This box holds one battery pack inside a track loop and also carries the rail of the track's rollers.

Datum: a point on the side frame's outer face. The frame has tapped M4 holes 85 mm to either side, at 4 and 36 mm below it, and a way through for a 20 mm battery socket 12 mm below it. Its face ends 17 mm above the datum; only from 105 mm ahead on does it reach 54 mm. The pack is 211 x 108.6 x 73.3 mm, weighs 1.7 kg, and plugs on to that socket as it is pushed home; gloved fingers must get it out again. The rail's flat top lies 57 mm below the datum, with M4 screws 116 mm to either side, 50 mm out from the frame. It can push up with 470 N when the robot rests on one track.

Free room: 139 mm ahead, 137 behind, 61 above, 92 outward. A flat lid closes the outside on 5 mm foam that wants a third of squeeze. IP66, 240 a year.

The rail's 470 N acts 50 mm from the frame and tries to lever the box off it. That is 23.5 N m. The box tips about the frame's upper edge, 53 mm above the two lower screws, so each of them takes about 221 N. At 18.5 mm from the lower wall, that bends some 45 mm of the floor's width with about 90 MPa, and 6061-T6 yields at 240, so a 2.5 mm wall is enough with solid metal where the rail bolts on. I mill the box from one 6061 block: no seam to seal, and no tool to pay for.

It is 268 x 114 mm. Blocks in the lower corners take the rail's screws and also guide the pack on to its socket, with 0.5 mm of play at each end. Above them, 26 mm wells at both ends leave room for fingers.

The rim is 75.8 mm high, level with the pack, while the four corners with the lid's screws stand 79 mm high. The lid stops on them and squeezes the foam from 5 to 3.2 mm, 36 %, which also presses on the pack's edges. That holds only near the screws, which stand 256 mm apart. Soft foam pushes back with about 40 kPa, or 0.38 N per mm of length on both long edges together, and would bow a 2 mm lid with its glued 1 mm plate by about 0.8 mm at mid-length. The squeeze there would be only about 20 %, too little to count on for IP66. So I ask the lid's designer for a lid 5 mm thick, with M4 x 12 screws: it bows by 0.15 mm and keeps 33 %, for 0.25 kg more than the 2 mm lid. The screws reach 7 mm into the corners' 11 mm deep holes, and their heads end 86 mm out from the frame, within the 92 mm of room. Shallow cells, 1 mm deep, leave ribs on the ends and top.

The part in CadQuery (millimetres):

```python
"""Battery box. The origin is the datum on the frame's face, with y up and z outward. The lower corner blocks guide the pack on to its socket; the wells at both ends take the fingers that lift it out."""

import cadquery as cq

RAIL_Y = (178, 190)
RAIL_SCREW_X = (160, 227, 459)
FRAME_Y = 120
FRAME_T = 14
HULL_Y = FRAME_Y + FRAME_T
FOAM_GAP = 3.2
BOX_X = 343
BOX_L = 268
BOX_H = 114
BOX_W = 79
BOX_WALL = 2.5
BOX_SCREWS = [(u, v) for u in (-85, 85) for v in (-36, -4)]
BOX_CORNERS = [(u, v) for u in (-128, 128) for v in (-51, 51)]
BOX_CELLS, BOX_CELL_PITCH, BOX_CELL, BOX_CELL_DEPTH = 4, 22, (19, 20), 1  # between the ribs of the end walls
BOX_TOP_CELLS, BOX_TOP_PITCH, BOX_TOP_CELL = 4, 52, (48, 16)  # between the ribs of the top wall
BOX_SOCKET, LEAD_HOLE, BOX_RIM = (0, -12), 20.2, BOX_W - FOAM_GAP  # the pack plugs itself in as it is pushed home
CLEAR = {2: 2.4, 2.5: 2.9, 3: 3.4, 4: 4.5, 5: 5.5, 6: 6.6}

box_outline = cq.Workplane("XY").rect(BOX_L, BOX_H).extrude(BOX_W).edges("|Z").fillet(5)

# Round the lid's screws, outside the line of the gasket.
box_corners = (
    cq.Workplane("XY")
    .rect(BOX_L, BOX_H, forConstruction=True)
    .vertices()
    .rect(24, 24)
    .extrude(BOX_W)
    .edges("|Z")
    .fillet(5)
)

x, y, block = BOX_L / 2 - BOX_WALL, BOX_H / 2 - BOX_WALL, 12
half = [(106, -y), (106, block - y), (x, block - y), (x, y - block), (121, y - block), (121, y)]
cavity = (
    cq.Workplane("XY", origin=(0, 0, BOX_WALL))
    .polyline(half + [(-u, v) for u, v in reversed(half)])
    .close()
    .extrude(BOX_RIM - BOX_WALL)
    .edges("|Z and (<X or >X or <Y or >Y)")
    .fillet(10)
)

end_cells = (
    cq.Workplane("YZ", origin=(BOX_L / 2 - BOX_CELL_DEPTH, 0, BOX_RIM - 3 - BOX_CELL[1] / 2))
    .rarray(BOX_CELL_PITCH, 1, BOX_CELLS, 1)
    .rect(*BOX_CELL)
    .extrude(BOX_CELL_DEPTH)
    .edges("|X")
    .fillet(3.5)
)
top_cells = (
    cq.Workplane("XZ", origin=(0, BOX_H / 2, BOX_RIM - 3 - BOX_TOP_CELL[1] / 2))
    .rarray(BOX_TOP_PITCH, 1, BOX_TOP_CELLS, 1)
    .rect(*BOX_TOP_CELL)
    .extrude(BOX_CELL_DEPTH)
    .edges("|Y")
    .fillet(3.5)
)

box = (
    cq.Workplane("XY")
    .rect(BOX_L, BOX_H)
    .extrude(BOX_RIM)
    .union(box_corners)
    .intersect(box_outline)
    .cut(cavity)
    .cut(end_cells)
    .cut(end_cells.mirror("YZ"))
    .cut(top_cells)
)

box = (
    box.copyWorkplane(cq.Workplane("XY"))
    .pushPoints(BOX_SCREWS)
    .circle(CLEAR[4] / 2)
    .cutBlind(BOX_WALL)
    .copyWorkplane(cq.Workplane("XY"))
    .pushPoints([BOX_SOCKET])
    .circle(LEAD_HOLE / 2)
    .cutBlind(BOX_WALL)
    .copyWorkplane(cq.Workplane("XY", origin=(0, 0, BOX_W)))
    .pushPoints(BOX_CORNERS)
    .hole(4, 11)
    .copyWorkplane(cq.Workplane("XZ", origin=(0, -BOX_H / 2, 0)))
    .pushPoints([(u - BOX_X, sum(RAIL_Y) / 2 - HULL_Y) for u in RAIL_SCREW_X[1:]])
    .hole(4, 12.5)
)

result = box
```
